- Carries 32 A from a wire clamp to the top cap of a fuse, 690 V, warm in service.
- All positions in mm from the pole's middle (x), rail's face (y, front negative) and underside (z).
- Cap: 10.3 in diameter, 10 long, axis x 0, y -33, top at z 53.8. It swings in from the front.
- A separate steel spring, 0.6 thick and 3.2 high, presses on the jaw from both sides with about 1.2 N when the cap is in and opens the spring 0.4 per side. It sits between the jaw's back and a wall at y -14.45. About 8 N per side is wanted in all.
- Clamp: an M4 screw tip presses with 1.9 kN at x -3.9, y -25.25, z 73. The wire is squeezed on the opposite face. The cage round it is 5.6 wide inside.
- A partition fills z 67.6 to 68.9, with a slot for the conductor at the clamp.
- The housing can take the screwdriver's push on a 35 degree ramp at z 79.2 to 80.7.
- Needed: 400,000 a year.

One piece from wire to cap avoids a joint that could heat up. CuCr1Zr conducts well and still springs. I stamp and form it from 0.8 mm strip with bend radii of 0.8 mm, and plate it with silver.

The jaw is 5.2 mm high and 9.9 mm wide, so each leaf opens 0.2 mm and adds about 2 N to the spring's 1.2 N. Both are U-shaped, and their backs bend along with the leaves. (Jaw: 125,000 x 0.222 x 0.2 / (17.5³ / 3 + 17.5² x 5.35) = 1.6 N, and more because the tail stiffens its back. Spring: 193,000 x 0.0576 x 0.4 / (17.7³ / 3 + 17.7² x 6.65) = 1.1 N, and a little more for its round corners.) That makes about 3 N per side, 5 N short of the 8 N wanted. The contact can stay as drawn, but the spring must be made with each side bent 1.6 mm further in. The cap then opens it 2 mm per side, which gives about 6 N at some 550 N/mm², and hard spring steel bears that. The jaw's front edges flare 30 degrees to catch the cap as it swings in.

The tail is 8.3 mm wide. It rises behind the cap, then slants over to the clamp, where 7.66 x 0.8 = 6.1 mm² remains. That is 5.2 A/mm² at 32 A on the slant.

The tongue narrows to 5.3 mm to pass through the cage. That leaves 5.3 x 0.8 = 4.24 mm², or 7.5 A/mm². Two grooves 0.2 mm deep grip the wire. They are 4 mm long, so 3.44 mm² is left there, with up to 9.3 A/mm². From the screw down to the tongue's root is only 4.2 mm, which loses about 0.03 W, so the width can stay. The toe bends forward 35 degrees to rest on the housing's ramp.

The part in OpenSCAD (millimetres):

```openscad
// Upper contact. x and y are the brief's; z is measured from the jaw's middle, 51.4 above the underside.

$fn = 96;
eps = 0.01;

POLE = 17.8;
HEIGHT = 82;
SHOULDER = -41.5;
HALF = POLE / 2;
MID = HEIGHT / 2;
TERMINAL_X = -3.9;
TERMINAL_Z = 9;
WELL_DEPTH = 3.4;
HEAD_HEIGHT = 2.6;
SHANK = 10.1;
CAGE_LENGTH = 8;
TIP_Y = SHOULDER + WELL_DEPTH + 0.15 + HEAD_HEIGHT + SHANK;
BAY_TOP = TERMINAL_Z + CAGE_LENGTH / 2 + 0.1;
FUSE_D = 10.3;
FUSE_LENGTH = 38;
FUSE_Y = -33;
FUSE_Z = 15.8;
STRIP_T = 0.8;
STRIP_R = 0.8;
JAW_HEIGHT = 5.2;
JAW_BACK = -15.1;
JAW_SQUEEZE = 0.2;
FLARE = 30;
FLARE_Y = FUSE_Y - 2.2;
FLARE_LENGTH = 2.3;
PILOT_D = 2;
TONGUE_WIDTH = 5.3;
RUN_Z = 14.9;
TOE_Z = 3.9;
TOE_END = 1.8;
TOE_ANGLE = 35;
GROOVE_LENGTH = 4;
GROOVE_WIDTH = 0.8;
GROOVE_DEPTH = 0.2;
GROOVE_PITCH = 5;
JAW_Z = FUSE_Z + FUSE_LENGTH - 2.4;  // at the cap's end, so that it lets go early
LEAF_X = FUSE_D / 2 - JAW_SQUEEZE + STRIP_T / 2;
NECK = LEAF_X - STRIP_T / 2 - STRIP_R;
TAIL_LEFT = TERMINAL_X - TONGUE_WIDTH / 2;
TAIL_RIGHT = TAIL_LEFT + 2 * NECK;

// Turns a depth below the holder's top (z 82 in the brief) into a height from the jaw's middle.
function at_end(z) = HEIGHT - z - JAW_Z;

// The middle of the tongue's toe, which is bent forward out of the wire's way.
function toe_y(z) = TIP_Y + STRIP_T / 2 - (TOE_Z - z) * tan(TOE_ANGLE);

function unit(v) = v / norm(v);
function left(v) = [-v[1], v[0]];

// The arc that rounds corner b between a and c, at distance d to the left of a middle line of radius r.
function bend(a, b, c, r, d) =
    let (u = unit(b - a), v = unit(c - b),
         turn = atan2(u[0] * v[1] - u[1] * v[0], u * v),
         s = sign(turn),
         centre = b - u * r * tan(abs(turn) / 2) + left(u) * s * r,
         start = atan2(u[1], u[0]) - s * 90,
         steps = ceil($fn * abs(turn) / 360))
    [for (i = [0 : steps])
        let (angle = start + turn * i / steps)
        centre + (r - s * d) * [cos(angle), sin(angle)]];

// One side of a strip, at distance d to the left of its middle line.
function side(path, r, d) =
    let (n = len(path))
    concat(
        [path[0] + d * left(unit(path[1] - path[0]))],
        [for (i = [1 : n - 2]) each bend(path[i - 1], path[i], path[i + 1], r, d)],
        [path[n - 1] + d * left(unit(path[n - 1] - path[n - 2]))]);

function reversed(list) = [for (i = [len(list) - 1 : -1 : 0]) list[i]];

// The section of a strip bent along a middle line.
module strip(path, thickness, radius) {
    r = radius + thickness / 2;
    polygon(concat(side(path, r, thickness / 2), reversed(side(path, r, -thickness / 2))));
}

JAW_PATH = [
    [LEAF_X, JAW_BACK - STRIP_T / 2],
    [LEAF_X, FLARE_Y],
    [LEAF_X + FLARE_LENGTH * sin(FLARE), FLARE_Y - FLARE_LENGTH * cos(FLARE)]
];

function u_shape(half) = concat([for (p = reversed(half)) [-p[0], p[1]]], half);

// The middle line of the tail as [y, z], from the middle of the jaw to the tip of the tongue.
TAIL_PATH = [
    [JAW_BACK - STRIP_T / 2, 0],
    [JAW_BACK - STRIP_T / 2, at_end(RUN_Z)],
    [toe_y(TOE_Z), at_end(RUN_Z)],
    [toe_y(TOE_Z), at_end(TOE_Z)],
    [toe_y(TOE_END), at_end(TOE_END)]
];

TAIL_SHIFT = [JAW_BACK - 2.2, TIP_Y + 2.2];  // between these y the tail moves over to the terminal
shoulder = at_end(BAY_TOP + 0.1);

module tail() {
    intersection() {
        rotate([90, 0, 90])
            linear_extrude(2 * HALF, center = true)
                strip(TAIL_PATH, STRIP_T, STRIP_R);
        linear_extrude(2 * MID, center = true)
            polygon([
                [NECK, 0], [-NECK, 0], [-NECK, TAIL_SHIFT[0]], [TAIL_LEFT, TAIL_SHIFT[1]],
                [TAIL_LEFT, FUSE_Y], [TAIL_RIGHT, FUSE_Y],
                [TAIL_RIGHT, TAIL_SHIFT[1]], [NECK, TAIL_SHIFT[0]]
            ]);
    }
}

difference() {
    union() {
        difference() {
            tail();
            // the tongue that lies in the cage
            translate([TAIL_LEFT + TONGUE_WIDTH, TIP_Y - 2, shoulder])
                cube([POLE, 4, MID]);
        }
        linear_extrude(JAW_HEIGHT, center = true)
            strip(u_shape(JAW_PATH), STRIP_T, STRIP_R);
    }
    // the die's pilot hole
    rotate([90, 0, 0])
        cylinder(d = PILOT_D, h = 2 - JAW_BACK);
    // coined grooves that grip the wire
    for (z = [-GROOVE_PITCH / 2, GROOVE_PITCH / 2])
        translate([TERMINAL_X - GROOVE_LENGTH / 2,
                   TIP_Y + STRIP_T - GROOVE_DEPTH,
                   at_end(TERMINAL_Z) + z - GROOVE_WIDTH / 2])
            cube([GROOVE_LENGTH, GROOVE_DEPTH + eps, GROOVE_WIDTH]);
}
```
